Coil former of an AC contactor magnet. Datum: front of the fixed core's yoke, z = 0 outward; x across, y up from the leg's centre.

- It slips over a fixed leg 22 x 36 mm that ends at z = 7.3. A moving leg of the same section enters from the front and must never rub.
- The core's outer legs start at x = ±30. Housing ribs at x = ±27 hold the former at z = 19.4.
- 1,050 turns of 0.375 mm wire, 220 V, varnished; it runs hot.
- Two return springs, 10.2 mm inside, sit at (15, 28) and (-15, -28) and push with up to 20 N each.
- Two brass terminals, 8 x 3 x 14.8 mm, with M3.5 screws at x = -17.5 and 15.5, y = 69.5; backs at z = 14.5. A fixed floor lies at z = 11.2. Each has a 2.5 mm hole 6.5 mm below its screw.
- The way to them is a notch 43 mm wide.
- A rating tag shows between x = 22 and 38.5.
- Make 30,000 a year.

Hot, varnished wire and live terminals lead me to PBT-GF30 V0, injection moulded with two slides that form the winding space.

The bore is stepped. It is 22.5 x 36.5 mm on the fixed leg, which locates the coil, and 24 x 38 mm from just below the leg's end forward, so the moving leg has 1 mm a side. The flanges are 58 mm wide, 1 mm clear of the outer legs. Between them the winding gets 15.6 mm of length and 13.3 mm of depth: 1,050 x 0.11 mm² of copper in 207 mm² is a fill of 0.56, which a machine can wind.

The front flange carries two 10 mm pegs for the springs. An arm 42 mm wide passes the notch to the terminals and the tag. Each terminal seat ends 0.3 mm above the fixed floor, so a screwdriver's push goes into the floor and not into the arm. A 2.3 mm stud through each terminal's hole is headed with heat and keeps it in place.

The part in CadQuery (millimetres):

```python
"""Bobbin. Its z is the brief's plus 16.8: the front of the fixed core's yoke lies at BOBBIN_Z."""

import cadquery as cq

DRAFT = 0.5
PLAY = 0.3
SLIP = 0.1
SIDES = (1, -1)
BASE = (120, 156)
END_BOX_Z = 39.7
BAY_Z = 28
STACK = 36
YOKE = 11
MID_LEG = 22
CORE_H = 18.5
CUSHION = (6, 41, 4)
CUSHION_SQUEEZE = 0.4
WELL_Z = 2.2
CORE_Z = WELL_Z + CUSHION[2] - CUSHION_SQUEEZE
POLE_FACE_Z = CORE_Z + CORE_H
BOBBIN_Z, FLANGE_Z = CORE_Z + YOKE, 36
BOBBIN = (58, 70)
FRONT_FLANGE_H = 74
BOBBIN_WALL = 1.8
TUBE_WALL = 1.2
CORE_BORE, BORE, LEAD_IN = (MID_LEG + 0.5, STACK + 0.5), (MID_LEG + 2, STACK + 2), 0.6  # close on the core, clear of the armature
TUBE = (BORE[0] + 2 * TUBE_WALL, BORE[1] + 2 * TUBE_WALL)
ARM_W = 42
CROSSBAR_Y = 54.5
CROSSBAR_H = 6
SEAT_H = 12
SEAT_RIB = 1.2
COIL_TERMINALS, TERMINAL_Y, TERMINAL_Z = (-17.5, 15.5), 69.5, 31.3
TERMINAL_W, TERMINAL_T, TERMINAL_TOP, TAIL_END, COIL_SCREW_D = 8, 3, 3.8, 11, 3.5
STUD_D = 2.3
STUD_BELOW = 6.5
STUD_HEAD_D = 4
STUD_HEAD_H = 1.2
TAB_W, TAB_Z = 9, 33
TABS = [x - (TERMINAL_W + TAB_W) / 2 - PLAY for x in COIL_TERMINALS]
TAG_X, TAG_W = 30.3, 15.5
RETURN_AT = (15, 28)
RETURN_PEG = 10
RETURN_PEG_H = 5
MIDDLE = [(0, 0)]
SEAT_Y = TERMINAL_Y + TERMINAL_TOP - SEAT_H / 2
ARM_Z = FLANGE_Z - BOBBIN_WALL
RETURN_SEATS = [(s * RETURN_AT[0], s * RETURN_AT[1]) for s in SIDES]


def pad(size, places, start, end, draft=DRAFT):
    """Rectangles (w, h) or circles (d), sketched at start and extruded to end; they narrow by the draft."""
    outline = cq.Workplane("XY", origin=(0, 0, start)).pushPoints(places)
    outline = outline.rect(*size) if isinstance(size, tuple) else outline.circle(size / 2)
    return outline.extrude(end - start, taper=draft)


def prism(corners, width):
    """A polygon in XZ, extruded to both sides of its plane."""
    return cq.Workplane("XZ", origin=(0, width / 2, 0)).polyline(corners).close().extrude(width)


def mirrored(half):
    """A whole outline from its right half."""
    return half + [(-x, y) for x, y in reversed(half) if x]


def grown(size, by):
    return (size[0] + 2 * by, size[1] + 2 * by)


def terminal_slots():
    """A seat for each coil terminal, open to the front, to the right and toward its lead."""
    size = grown((TERMINAL_W, TERMINAL_TOP + TAIL_END), SLIP)
    return pad(size, [(x, TERMINAL_Y + (TERMINAL_TOP - TAIL_END) / 2) for x in COIL_TERMINALS], ARM_Z, TERMINAL_Z, draft=0)


staked = True

half, thin = BOBBIN[0] / 2, BOBBIN_WALL - 0.3
# Flanges and tube thin out to both sides, for the slides
back_flange = prism(mirrored([(half, BOBBIN_Z), (half, BOBBIN_Z + thin), (0, BOBBIN_Z + BOBBIN_WALL)]), BOBBIN[1])
front_flange = prism(mirrored([(0, ARM_Z), (half, FLANGE_Z - thin), (half, FLANGE_Z)]), FRONT_FLANGE_H)
x, y = TUBE[0] / 2, TUBE[1] / 2
tube = (
    cq.Workplane("XY", origin=(0, 0, BOBBIN_Z))
    .polyline(mirrored([(0, -y), (x, 0.15 - y), (x, y - 0.15), (0, y)]))
    .close()
    .extrude(FLANGE_Z - BOBBIN_Z)
    .edges("|Z")
    .edges("<X or >X")
    .fillet(TUBE_WALL)
)
bobbin = (
    back_flange.union(front_flange)
    .union(tube)
    .cut(pad(BORE, MIDDLE, FLANGE_Z, POLE_FACE_Z - 1))
    .cut(pad(CORE_BORE, MIDDLE, POLE_FACE_Z - 1, BOBBIN_Z))
    .faces(">Z")
    .edges(cq.selectors.BoxSelector((-x, -y, FLANGE_Z - 0.1), (x, y, FLANGE_Z + 0.1)))
    .chamfer(LEAD_IN)
    .union(pad(RETURN_PEG, RETURN_SEATS, FLANGE_Z, FLANGE_Z + RETURN_PEG_H))
    .cut(pad(RETURN_PEG - 2 * TUBE_WALL, RETURN_SEATS, FLANGE_Z + RETURN_PEG_H, FLANGE_Z))
)

# An arm carries the terminal seats and the rating tag out through the notch
left, right, low = TABS[0] - TAB_W / 2, TAG_X + TAG_W / 2, FRONT_FLANGE_H / 2
bobbin = bobbin.union(
    pad((ARM_W, CROSSBAR_Y - low), [(0, (low + CROSSBAR_Y) / 2)], ARM_Z, FLANGE_Z, draft=0)
).union(
    pad((right - left, CROSSBAR_H), [((left + right) / 2, CROSSBAR_Y)], ARM_Z, FLANGE_Z, draft=0)
)
top = BASE[1] / 2 + PLAY
for x, width, back in [(x, TAB_W, TAB_Z) for x in TABS] + [(TAG_X, TAG_W, BAY_Z + PLAY)]:
    size, place = (width, top - CROSSBAR_Y), [(x, (top + CROSSBAR_Y) / 2)]
    hollow = grown(size, -BOBBIN_WALL)
    bobbin = (
        bobbin.union(pad(size, place, ARM_Z, back))
        .union(pad(size, place, ARM_Z, END_BOX_Z))
        .cut(pad(hollow, place, END_BOX_Z, FLANGE_Z))
        .cut(pad(hollow, place, back, ARM_Z))
    )

# The seats bear on the fixed floor under a screwdriver; a heat-staked stud keeps each terminal
seats = [(x - SEAT_RIB / 2, SEAT_Y) for x in COIL_TERMINALS]
studs, face = [(x, TERMINAL_Y - STUD_BELOW) for x in COIL_TERMINALS], TERMINAL_Z + TERMINAL_T
bobbin = (
    bobbin.union(pad((TERMINAL_W + SEAT_RIB, SEAT_H + 2 * SEAT_RIB), seats, ARM_Z, BAY_Z + PLAY))
    .cut(terminal_slots())
    .cut(pad(COIL_SCREW_D + 2 * PLAY, [(x, TERMINAL_Y) for x in COIL_TERMINALS], BAY_Z, TERMINAL_Z))
    .union(pad(STUD_D, studs, TERMINAL_Z, face, draft=0))
)
if staked:
    bobbin = bobbin.union(pad(STUD_HEAD_D, studs, face, face + STUD_HEAD_H))
else:
    bobbin = bobbin.union(pad(STUD_D, studs, face, face + STUD_HEAD_H * (STUD_HEAD_D / STUD_D) ** 2))

result = bobbin
```
